- Stem of the hand key that tightens a lathe chuck; it must carry 100 N m.
- Datum: the tip's end, length measured towards the hand.
- Socket in the chuck: 10 square with 0.6 corner radii, 10 deep, countersunk to 15 at its mouth. The mouth lies 1 mm below the chuck's rim.
- A cross bar is pressed through: 10.02 over its middle 18 mm, 9.9 elsewhere. Knuckles need the bar at least 90 mm outside the rim.
- An ejector spring sits round the stem and pushes on the socket's face: 15.1 inside as coiled, wire 1.4, free length 36. With the key home it needs 22 mm of length. It must stay on the key by its own grip.
- Workshop use, often dropped. 5,000 a year.

Torsion in the square decides the material. At 9.85 across flats, which slides freely in the socket, 100 N m gives 100,000 / (0.208 × 9.85³) = 503 MPa of shear. I turn the shank from 42CrMo4 and harden it through.

The square is 15 long and turned to 13 over its corners, so that it enters easily. A neck of 14.5 follows, on which the spring's coils move freely. Then comes a 15.5 seat, 4 long: 0.4 larger than the coil, it springs the end coils open and holds them. The shoulder at 32 lies 22 from the socket's face when the tip is 10 deep, as the spring requires. From there the shank is 18 across, enough to back the coil.

The bar's hole is at 116 from the tip, about 105 mm outside the rim. It is honed to 10 after hardening for the press fit. The shank ends at 130.

CAD program (FreeCAD, mm):

```python
"""Key shank."""

import FreeCAD as App
import Part
from FreeCAD import Vector

RIM_CHAMFER = 1
SQUARE = 10
SQUARE_PLAY = 0.15
KEY_TIP_D, KEY_NECK_D, KEY_SEAT_D, KEY_D = 13, 14.5, 15.5, 18
KEY_NECK_Z, KEY_SEAT_Z, KEY_SHOULDER_Z = 15, 28, 32
KEY_L = 130
KEY_BAR_Z = 116
KEY_BAR_D = 10

tip, neck, seat, shank = (d / 2 for d in (KEY_TIP_D, KEY_NECK_D, KEY_SEAT_D, KEY_D))
section = [(0, 0), (tip - RIM_CHAMFER, 0), (tip, RIM_CHAMFER), (tip, KEY_NECK_Z), (neck, KEY_NECK_Z + neck - tip),
           (neck, KEY_SEAT_Z - 1), (seat, KEY_SEAT_Z), (seat, KEY_SHOULDER_Z), (shank, KEY_SHOULDER_Z),
           (shank, KEY_L - RIM_CHAMFER), (shank - RIM_CHAMFER, KEY_L), (0, KEY_L), (0, 0)]
profile = Part.makePolygon([Vector(x, 0, z) for x, z in section])
key = Part.Face(profile).revolve(Vector(0, 0, 0), Vector(0, 0, 1), 360)

side = SQUARE - SQUARE_PLAY
square = Part.makeBox(side, side, KEY_NECK_Z, Vector(-side / 2, -side / 2, 0))
key = key.cut(Part.makeCylinder(shank, KEY_NECK_Z).cut(square))

key = key.cut(Part.makeCylinder(KEY_BAR_D / 2, 2 * KEY_D, Vector(-KEY_D, 0, KEY_BAR_Z), Vector(1, 0, 0)))

result = key.removeSplitter()
Part.show(result)
```
